Rain must not get into a drone battery where its power plug stands on the lid. The plug's foot is 76 × 36 mm. From the foot's centre, two 12 mm leads go down through a slot 39 mm long and 15 wide, whose middle is 2 mm nearer one long edge. Four round stops, 9 mm in diameter, hold the foot 1.35 mm above the lid. They stand at x = ±31 mm, two of them 11 mm toward that same edge and two 11 mm the other way. Through a 4.5 mm hole in each, an M4 screw comes up from inside the battery and holds the foot down. The seal works from -20 to 40 °C, and 600 are needed a year.

The stops fix the gap, so the seal only has to fill it with a known squeeze. A 2 mm sheet pressed to 1.35 mm is squeezed by about a third, enough for closed-cell EPDM sponge to seal on slightly uneven moulded faces without pushing hard on a thin lid.

I use the whole foot rather than a narrow ring. That leaves at least 7.8 mm of sponge between the slot and any edge or stop, and four 9.2 mm holes drop over the stops and locate it. Between those holes and the foot's edges only 2.4 mm is left, and that strip alone keeps rain from the screw holes. It is wider than the sheet is thick, so it can be cut cleanly, but a gasket that is nicked there must be thrown away.

The four holes also fit when the gasket is turned end for end. A slot that only followed the one for the leads would then lie 4 mm out, with the sponge 2.5 mm into the leads' way. So the gasket's slot is 43 mm long and 19 wide, centred on the foot, and clears the leads by 1.5 mm either way round.

It is flat with no fine detail, so a steel-rule die cuts it from strip in one stroke, at very little tooling cost.

CAD program (CadQuery, mm):

```python
"""Plug gasket, unpressed, z = 0 on the lid. The foot's centre is at y = -34; the long edge nearer the lid's slot is at y = -52."""

import cadquery as cq

SIDES = (1, -1)

LEAD_D = 12
GASKET = 2
POLE = 12
PLUG_Y = -36
PLUG_BASE = (38, -52, -16)
PLUG_STOP = 4.5
PLUG_SCREWS = [(s * 31, y) for s in SIDES for y in (-23, -45)]


def gasket_slot():
    """Centred on the foot, and wide enough to clear the lid's slot with the gasket either way round."""
    _, outer, inner = PLUG_BASE
    middle = (outer + inner) / 2
    width = LEAD_D + 3 + 2 * abs(PLUG_Y - middle)
    return cq.Workplane("XY").center(0, middle).slot2D(2 * POLE + width, width).extrude(GASKET)


def plug_base():
    half, outer, inner = PLUG_BASE
    return (
        cq.Workplane("XY")
        .center(0, (outer + inner) / 2)
        .rect(2 * half, inner - outer)
        .extrude(GASKET)
        .edges("|Z")
        .fillet(4)
    )


screw_holes = cq.Workplane("XY").pushPoints(PLUG_SCREWS).circle(PLUG_STOP + 0.1).extrude(GASKET)

result = plug_base().cut(gasket_slot()).cut(screw_holes)
```
